- Grips silicon wafers of up to 300 mm and 128 g by vacuum on their back, and turns them. Speeding up takes 0.04 N m.
- It must drain static charge and put no metal against the wafer.
- Heights are from the wafer's underside, on the axis.
- Spindle: its end, at -7, carries the chuck. The nose there is 7 mm across and 6.5 long, with a driving flat 3 mm from the axis. Below it is an 8 mm neck with an O-ring at -17. The end has an M4 thread and a central bore that brings vacuum, 38 kPa below ambient: the supply's 41, less 3 that leakage at the spindle's seal costs.
- At its lowest the chuck stands over a cover whose top is at -4. The cover's slot for the hub is 16 mm wide.
- At that height it shifts 10 mm either way. A fixed 6 mm pin stands 34 mm from its middle position, in line with the shift.
- It is taken off for cleaning and must not go back on wrongly turned. Order: 200 a year.

Static-dissipative PEEK drains charge and keeps metal off the silicon. The chuck is turned from rod and its face is cut true to the hub; grooves and socket are milled.

The pin limits the size. With a 40 mm disc, 34 - 3 - 10 - 20 = 1 mm is left. The disc is 3 mm thick and clears the cover by 1 mm, as the 14 mm hub does each side of its slot.

Two ring grooves, joined by a cross, spread the vacuum. If it fills the area inside the outer one, the grip is π x 18² x 0.038 = 39 N. At an assumed friction of 0.12 that holds 0.12 x 39 x 0.013 = 0.061 N m, against 0.04 needed.

A vented M4 screw fixes the chuck and lets the vacuum through. It engages 5.5 mm, while the flatted socket is 6 mm deep. Turned wrongly, the chuck stands 6 mm too high and the screw can't reach its thread.

The model, in FreeCAD:

```python
"""Chuck. The wafer lies on z = 0."""

import math

import FreeCAD as App
import Part
from FreeCAD import Vector

CLEAR = {2: 2.2, 2.5: 2.7, 3: 3.4, 4: 4.5}
SUNK_HEAD = 2.24  # ISO 10642, times the thread
FINE_R = 1.6
SPINDLE_BEARING = (8, 16, 5, 10.6)  # 688: bore, outside, width, inner ring
SPINDLE_D = SPINDLE_BEARING[0]
SPINDLE_TOP = 135
NOSE_FLAT = 3
NOSE_SOCKET_D, NOSE_SOCKET = 7.8, 6  # deeper than the chuck's screw engages: off its flat, the chuck can't be screwed on
LEAD_IN = (0.3, 0.8)
CHUCK_D, CHUCK_T, CHUCK_TOP, CHUCK_HUB, CHUCK_FOOT, CHUCK_BEVEL, CHUCK_EDGE = 40, 3, 142, 14, 119, 1, 0.3
CHUCK_WELL = 12
CHUCK_RINGS = (11, 18)
CHUCK_GROOVE = 1.5
CHUCK_GROOVE_DEEP = 0.5


def bore(d, depth, top=0):
    return Part.makeCylinder(d / 2, depth, Vector(0, 0, top - depth))


def countersunk(d, through, top=0):
    head = SUNK_HEAD * d / 2
    return bore(CLEAR[d], through, top).fuse(Part.makeCone(0, head, head, Vector(0, 0, top - head)))


def turned(*points):
    """A half section (radius, z), revolved about z."""
    corners = [Vector(r, 0, z) for r, z in points]
    section = Part.Face(Part.makePolygon(corners + corners[:1]))
    return section.revolve(Vector(0, 0, 0), Vector(0, 0, 1), 360)


foot, seat = CHUCK_FOOT - CHUCK_TOP, SPINDLE_TOP - NOSE_SOCKET - CHUCK_TOP
chuck = turned((0, seat), (SPINDLE_D / 2, seat), (SPINDLE_D / 2, foot + LEAD_IN[1]), (SPINDLE_D / 2 + LEAD_IN[0], foot), (CHUCK_HUB / 2, foot), (CHUCK_HUB / 2, -CHUCK_T),
               (CHUCK_D / 2 - CHUCK_BEVEL, -CHUCK_T), (CHUCK_D / 2, CHUCK_BEVEL - CHUCK_T), (CHUCK_D / 2, -CHUCK_EDGE), (CHUCK_D / 2 - CHUCK_EDGE, 0), (0, 0))

# for the spindle's nose: a round with a flat, its two corners rounded
socket_r = NOSE_SOCKET_D / 2
corner_x = NOSE_FLAT - FINE_R
corner_y = math.sqrt((socket_r - FINE_R) ** 2 - corner_x ** 2)
angle = math.atan2(corner_y, corner_x)
round_x, round_y = socket_r * math.cos(angle), socket_r * math.sin(angle)
mid_x = corner_x + FINE_R * math.cos(angle / 2)
mid_y = corner_y + FINE_R * math.sin(angle / 2)
socket = Part.Wire([
    Part.LineSegment(Vector(NOSE_FLAT, -corner_y, seat), Vector(NOSE_FLAT, corner_y, seat)).toShape(),
    Part.Arc(Vector(NOSE_FLAT, corner_y, seat), Vector(mid_x, mid_y, seat), Vector(round_x, round_y, seat)).toShape(),
    Part.Arc(Vector(round_x, round_y, seat), Vector(-socket_r, 0, seat), Vector(round_x, -round_y, seat)).toShape(),
    Part.Arc(Vector(round_x, -round_y, seat), Vector(mid_x, -mid_y, seat), Vector(NOSE_FLAT, -corner_y, seat)).toShape(),
])
chuck = chuck.cut(Part.Face(socket).extrude(Vector(0, 0, NOSE_SOCKET)))

# vacuum grooves
grooves = []
for radius in CHUCK_RINGS:
    ring = bore(2 * radius + CHUCK_GROOVE, CHUCK_GROOVE_DEEP)
    grooves.append(ring.cut(bore(2 * radius - CHUCK_GROOVE, CHUCK_GROOVE_DEEP)))
channel = Part.makeBox(2 * CHUCK_RINGS[-1], CHUCK_GROOVE, CHUCK_GROOVE_DEEP,
                       Vector(-CHUCK_RINGS[-1], -CHUCK_GROOVE / 2, -CHUCK_GROOVE_DEEP))
for turn in (0, 90):
    grooves.append(channel.rotated(Vector(0, 0, 0), Vector(0, 0, 1), turn))
well = bore(CHUCK_WELL, CHUCK_GROOVE_DEEP)
chuck = chuck.cut(well.multiFuse(grooves).removeSplitter())

chuck = chuck.cut(countersunk(4, -seat, -CHUCK_GROOVE_DEEP))

result = chuck.removeSplitter()
Part.show(result)
```
